Inside an air gripper a piston rod moves 7 mm along z, and two jaws must slide along y in opposite directions. This part turns one motion into the other. Datum: its own centre, on the rod axis.

- Jaw tails pass on both sides, with flat faces at x = ±4.29 mm.
- Each tail has a groove 4.1 mm wide and 2.7 mm deep, 30° from z, its edges chamfered 0.5 mm. At the datum height the +x groove is centred at y = −4 mm and leans toward +y going up. The −x groove is its half-turn about z.
- The space is 16 mm high; jaw heads close in to y = ±10.4 mm.
- The rod brings a spigot 5.8 × 1.5 mm and an M4 screw.
- Load: up to 603 N upward while gripping, sometimes all on one side.
- Greased; two million cycles; 1,000 a year.

Everything here slides under load, so the block is 16MnCr5, milled from flat bar, case-hardened and ground on flanks and wings.

The core is 8.5 mm wide, leaving 0.04 mm to each tail. The jaws push the two wings opposite ways along y, which tries to twist the block; its 18.6 mm flanks lean on the tails and stop that. Its height is 7.5 mm, so 16 − 7 − 7.5 leaves 0.75 mm free at each end of the stroke.

Each wing is 4.02 mm thick and stands out 2.2 mm, short of the groove's floor. If one wing takes all 603 N, the flank sees about 603 / sin 30° = 1,206 N on 14.4 mm², or 84 MPa, which hardened steel carries. A 0.5 mm radius eases each wing's root.

A socket 1.7 mm deep centres the rod. Below it 5.8 mm is left for the M4 thread.

The model, in CadQuery:

```python
"""Cam driver. Origin at its centre; the wing on +x drives the jaw whose tail passes on that side."""

import math
import cadquery as cq

M4 = (4, 0.7, 3.3)
MOUTH = 0.2  # chamfer at the mouth of the rod's socket
PLAY = 0.04  # at each sliding face
TONGUE_W = 8.5
CAM_ANGLE = 30
CAM_GROOVE_W = 4.1
DRIVER_L, DRIVER_H, DRIVER_SOCKET_D, DRIVER_SOCKET_H = 18.6, 7.5, 5.9, 1.7
WING_W, WING_OUT, WING_Y = CAM_GROOVE_W - 2 * PLAY, 2.2, 4
ROOT_R = 0.5  # inside corners of hardened pieces
CAM_SLOPE = math.tan(math.radians(CAM_ANGLE))


def cam_outline(y, width, height, lean):
    """Corners (y, z) of a wing or groove about (y, 0); with lean 1 its top lies toward +y."""
    half, run = width / 2 / math.cos(math.radians(CAM_ANGLE)), lean * height / 2 * CAM_SLOPE
    return [(y - run - half, -height / 2), (y - run + half, -height / 2), (y + run + half, height / 2), (y + run - half, height / 2)]


def slanted(body, x):
    """The edges in the plane x that run at the cam's angle."""
    return body.edges("%LINE").filter(
        lambda e: abs(e.Center().x - x) < 0.01
        and abs(abs(e.tangentAt(0.5).z) - math.cos(math.radians(CAM_ANGLE))) < 0.01
    )


driver = cq.Workplane("XY").box(TONGUE_W, DRIVER_L, DRIVER_H)
for side in (1, -1):
    wing = (
        cq.Workplane("YZ")
        .workplane(offset=side * TONGUE_W / 2)
        .polyline(cam_outline(-side * WING_Y, WING_W, DRIVER_H, side))
        .close()
        .extrude(side * WING_OUT)
    )
    driver = slanted(driver.union(wing), side * TONGUE_W / 2).fillet(ROOT_R)

driver = (
    driver.faces(">Z")
    .workplane(origin=(0, 0, DRIVER_H / 2))
    .cboreHole(M4[0], DRIVER_SOCKET_D, DRIVER_SOCKET_H)
    .faces(">Z")
    .workplane(origin=(0, 0, DRIVER_H / 2))
    .cskHole(M4[0], DRIVER_SOCKET_D + 2 * MOUTH, 90, depth=DRIVER_SOCKET_H)
)

result = driver
```
